Design the rail on the operators' side of a pallet conveyor: it carries one end of twenty rollers and guides the loads. Measure from near joint face, underside and inner face, in mm.

- Joint faces: 2,286 apart. A 5 mm plate welded on each end takes three 3/8 in bolts, 36.5 out, at 22.2, 76.2 and 130.2 up, with 19 mm nuts.
- Axles: 17.46 hexagons that mustn't turn, from 57.15 every 114.3, 88.9 up; roller tops 122 up.
- Axle keeper: 1/4 in bolts at 114.3, 1,143 and 2,171.7, 88.9 up.
- Underneath, 24.5 out, 3/8 in bolts: supports 25.4, 139.7, 2,146.3, 2,260.6; drive hangers 254, 660.4; starter bracket 953, 1,207. M4 earth screw 810; three welded crossmembers.
- 5 mm cable: through at 2,115, in a rubber grommet for a 7/16 in hole, then five 1/4-20 clips, 2,010 to 1,450, all 28 up.

Worst load 8,830 N at mid-span; sag limit 3 mm. Indoors, oily. 120 a year.

The joint bolts and the sag limit pick the section. Three 19 mm nuts at 54 mm centres span 127 mm, the full outside depth of a 5 in channel. A 6 in channel, 152.4 x 49 x 6.35 mm, has 139.7 mm inside. With the supports 2,121 mm apart it sags 8,830 x 2,121³ / (48 x 210,000 x 4.76 million) = 1.8 mm.

It is stock C6 x 8.2 channel, drawn here with flat flanges and an even wall, and sawn to 2,276 mm so that the two end plates make up 2,286. The stock's web is only 5.1 mm thick, so the axle keeper needs a 1.3 mm shim at each of its three bolts, to stand where the drawn 6.35 mm web puts it. The stock's flanges slope inside, so each 3/8 in bolt through them needs a taper washer there. Its second moment of area is 5.45 million mm⁴, so it sags less than the drawn section, 1.5 mm. The toes point outward. A plain web then faces the loads, and the joint nuts are reached from outside.

The axle holes are milled hexagons, 18 mm across flats to leave room for powder coat. A 4 mm relief in each corner clears the axle's edges, because a cutter leaves round corners. The other holes are drilled, and those for the earth screw and cable clips tapped. The top flange has three more 11.1 mm holes, but nothing is bolted there on this side, so they can be left undrilled.

The model, in CadQuery:

```python
"""Idle rail."""

import math
import cadquery as cq

INCH = 25.4
ROLLERS = 20
ROLLER_PITCH = 4.5 * INCH
LENGTH = ROLLERS * ROLLER_PITCH
RAIL_DEPTH, RAIL_FLANGE = 6 * INCH, 49
RAIL_WALL = 6.35
AXLE_RISE = 3.5 * INCH
ROLLER_YS = [(i + 0.5) * ROLLER_PITCH for i in range(ROLLERS)]
FLANGE_GAUGE = RAIL_FLANGE / 2  # back of the web to the bolt line
BOLT_HOLE = 11.1
SCREW_D = INCH / 4
SCREW_HOLE = 7.15
PLATE = 5
RAIL_L = LENGTH - 2 * PLATE  # a butt plate lies on each sawn end
CROSS_END_Y = 176
KEEPER_YS = (ROLLER_PITCH, LENGTH / 2, LENGTH - ROLLER_PITCH)
GUARD_BOLT_YS = (INCH, LENGTH / 2, LENGTH - INCH)
SUPPORT_YS = (3.25 * INCH, LENGTH - 3.25 * INCH)
SUPPORT_HOLES = 4.5 * INCH
SUPPORT_BOLT_YS = [y + k * SUPPORT_HOLES / 2 for y in SUPPORT_YS for k in (-1, 1)]
AXLE_HOLE = 18
AXLE_RELIEF_D = 4  # drilled in each corner of the hexagon hole
AXLE_RELIEF_CIRCLE = 2 * AXLE_HOLE / math.sqrt(3) - AXLE_RELIEF_D
DRIVEN = 3  # the drive chain wraps this roller and the next, counted from 0
DRIVE_Y = ROLLER_YS[DRIVEN] + ROLLER_PITCH / 2
SENSOR_CLIPS = 5
SENSOR_CLIP_PITCH = 140
FIRST_RAIL_CLIP_Y = 2010
RAIL_CLIP_RISE = 28
SENSOR_CLIP_YS = [FIRST_RAIL_CLIP_Y - i * SENSOR_CLIP_PITCH for i in range(SENSOR_CLIPS)]  # in the idle rail's channel
GROMMET_Y = LENGTH - CROSS_END_Y + PLATE
HANGER_SPREAD = 16 * INCH
HANGER_YS = (DRIVE_Y - HANGER_SPREAD / 2, DRIVE_Y + HANGER_SPREAD / 2)
SWITCH_X = -63
STARTER_Y = LENGTH / 2 + SWITCH_X
BRACKET_HOLES = 10 * INCH
BRACKET_YS = [STARTER_Y + k * BRACKET_HOLES / 2 for k in (-1, 1)]
SMALL_SCREW_D = 4
RAIL_BOND_Y = 810  # earth screw under the idle rail


def relief_point(corner, turn):
    """A point on the relief at a corner of the hexagon, turned from the corner's own direction."""
    a, b = math.radians(corner), math.radians(corner + turn)
    return (
        AXLE_RELIEF_CIRCLE / 2 * math.cos(a) + AXLE_RELIEF_D / 2 * math.cos(b),
        AXLE_RELIEF_CIRCLE / 2 * math.sin(a) + AXLE_RELIEF_D / 2 * math.sin(b),
    )


def make_axle_hole():
    """A hexagon with relieved corners, through the web."""
    outline = cq.Workplane("YZ").moveTo(*relief_point(0, -60))
    for corner in range(0, 360, 60):
        if corner:
            outline = outline.lineTo(*relief_point(corner, -60))
        outline = outline.threePointArc(relief_point(corner, 0), relief_point(corner, 60))
    return outline.close().extrude(-RAIL_WALL)


def web_holes(diameter, ys, z):
    return cq.Workplane("YZ").pushPoints([(y, z) for y in ys]).circle(diameter / 2).extrude(-RAIL_WALL)


def flange_holes(diameter, ys, z=0):
    return (
        cq.Workplane("XY", origin=(0, 0, z))
        .pushPoints([(-FLANGE_GAUGE, y) for y in ys])
        .circle(diameter / 2)
        .extrude(RAIL_WALL)
    )


# The back of the web lies on x = 0; the toes point to -x.
rail = (
    cq.Workplane("XZ", origin=(0, PLATE, 0))
    .polyline([
        (0, 0),
        (-RAIL_FLANGE, 0),
        (-RAIL_FLANGE, RAIL_WALL),
        (-RAIL_WALL, RAIL_WALL),
        (-RAIL_WALL, RAIL_DEPTH - RAIL_WALL),
        (-RAIL_FLANGE, RAIL_DEPTH - RAIL_WALL),
        (-RAIL_FLANGE, RAIL_DEPTH),
        (0, RAIL_DEPTH),
    ])
    .close()
    .extrude(-RAIL_L)
)

axle_hole = make_axle_hole()  # for 11/16 in hexagon axles
for y in ROLLER_YS:
    rail = rail.cut(axle_hole.translate((0, y, AXLE_RISE)))

rail = (
    rail.cut(web_holes(SCREW_HOLE, KEEPER_YS, AXLE_RISE))
    .cut(flange_holes(BOLT_HOLE, (*SUPPORT_BOLT_YS, *HANGER_YS)))
    .cut(flange_holes(BOLT_HOLE, GUARD_BOLT_YS, RAIL_DEPTH - RAIL_WALL))
    .cut(flange_holes(BOLT_HOLE, BRACKET_YS))  # for the starter bracket
    .cut(flange_holes(SMALL_SCREW_D, [RAIL_BOND_Y]))  # earth point, tapped M4 and left bare
    .cut(web_holes(BOLT_HOLE, [GROMMET_Y], RAIL_CLIP_RISE))  # for the speed switch's cable
    .cut(web_holes(SCREW_D, SENSOR_CLIP_YS, RAIL_CLIP_RISE))  # tapped 1/4-20 for its clips
)

result = rail
```
